- A push button on a toy robot's chest, pressed by a child to work a small switch behind it.
- Depths are measured back from the button's front, at its centre.
- The chest has a round hole of 7.9 mm there. Its surface lies 0.5 mm deep and leans back by 8°.
- Behind the hole, at 4.0 mm depth, is a flat ring that can hold the button in. Just above the hole, the chest's leaning wall stands about 0.1 mm further back than this ring. A slot 1.5 mm wide and 2 mm long runs forward from this ring at one side of the hole.
- The switch's plunger has its tip at 6.0 mm depth, travels 0.25 mm, and needs 1.6 N. The tip may lie slightly further forward within its tolerance, and must not be held down at rest.
- The switch springs the button back.
- The button is dropped in from behind. Indoor use; 100,000 a year.

The switch already has a spring, so the button only has to carry the push, stay in its hole and face the right way. That is one small ABS moulding.

The body is 7.6 mm across, which leaves 0.15 mm all round. Its face is cut at 8° to match the chest, with a 0.5 mm rounded edge. A round button could turn and spoil that match, so a key 1.2 mm wide runs in the slot.

A flange 9 mm across and 1 mm thick overlaps the hole by 0.55 mm a side and keeps the button from falling out. With a flat front, its top edge would run about 0.1 mm into the chest's wall, so the button would sit slightly back or tilted. Outside the body, the flange's front is therefore cut back by 0.2 mm wherever it lies more than 3 mm above the button's centre. That clears the wall by about 0.1 mm and leaves the flange 0.8 mm thick there.

The back is hollow to avoid a thick lump under the face. A 2.4 mm stem in the middle ends at 5.6 mm depth, 0.4 short of the plunger, so a tall switch still stays open. Full travel is 0.65 mm. The mould parts at the front of the flange and follows its step.

The model, in CadQuery:

```python
"""Button. Its front's centre lies at y = -28.4, z = 25.1; depth runs along +y, and z points up."""

import math
import cadquery as cq

WALL = 1.5
FINE_DRAFT = 0.6
BUTTON_Z, BUTTON_D, BUTTON_Y, BUTTON_SEAT, BUTTON_FLANGE = 25.1, 7.6, -28.4, -24.4, 9
BUTTON_PLAY = 0.4
BUTTON_KEY = (1.2, 1.8)
BUTTON_CUT = (3, 0.2)  # the flange's front is cut back from so far above the centre, and so deep
CHEST_Y = -17.4
TACT_STEM = (3.4, 5)
Y = cq.Vector(0, 1, 0)


def slope(degrees):
    return math.tan(math.radians(degrees))


def post(at, way, d, length, draft=FINE_DRAFT):
    """A boss or a hole, d across at its start, that widens by the draft along its way."""
    cone = cq.Solid.makeCone(d / 2, d / 2 + length * slope(draft), length, cq.Vector(*at), way)
    return cq.Workplane(obj=cone)


face = cq.Plane(origin=(0, BUTTON_Y, BUTTON_Z), xDir=(1, 0, 0), normal=(0, -1, slope(8)))
button = (
    post((0, BUTTON_SEAT, BUTTON_Z), -Y, BUTTON_D, 6, -FINE_DRAFT)
    .cut(cq.Workplane(face).rect(20, 20).extrude(10))
    .faces("<Y").edges().fillet(0.5)
)

# Flange, key, hollow and the stem that works the switch
flange = cq.Workplane("XZ", origin=(0, BUTTON_SEAT, BUTTON_Z)).circle(BUTTON_FLANGE / 2).extrude(-1)
key = (
    cq.Workplane("XZ", origin=(BUTTON_D / 2, BUTTON_SEAT, BUTTON_Z))
    .rect(BUTTON_KEY[0], BUTTON_KEY[0])
    .extrude(BUTTON_KEY[1])
)
button = button.union(flange).union(key)

# Outside the body, the flange's top is cut back clear of the chest's leaning wall
grow = 2 * BUTTON_CUT[1] * slope(FINE_DRAFT)
top = (
    cq.Workplane("XZ", origin=(0, BUTTON_SEAT + BUTTON_CUT[1], BUTTON_Z + BUTTON_CUT[0] + 1))
    .rect(BUTTON_FLANGE, 2)
    .workplane(offset=BUTTON_CUT[1])
    .rect(BUTTON_FLANGE + grow, 2 + grow)
    .loft(ruled=True)
)
button = button.cut(top.cut(post((0, BUTTON_SEAT, BUTTON_Z), Y, BUTTON_D, 1)))

button = button.cut(post((0, BUTTON_Y + WALL, BUTTON_Z), Y, BUTTON_D - 2.4, 5))
stem = CHEST_Y - TACT_STEM[1] - BUTTON_PLAY
button = button.union(post((0, stem, BUTTON_Z), -Y, 2.4, stem - BUTTON_Y - 1))

result = button
```
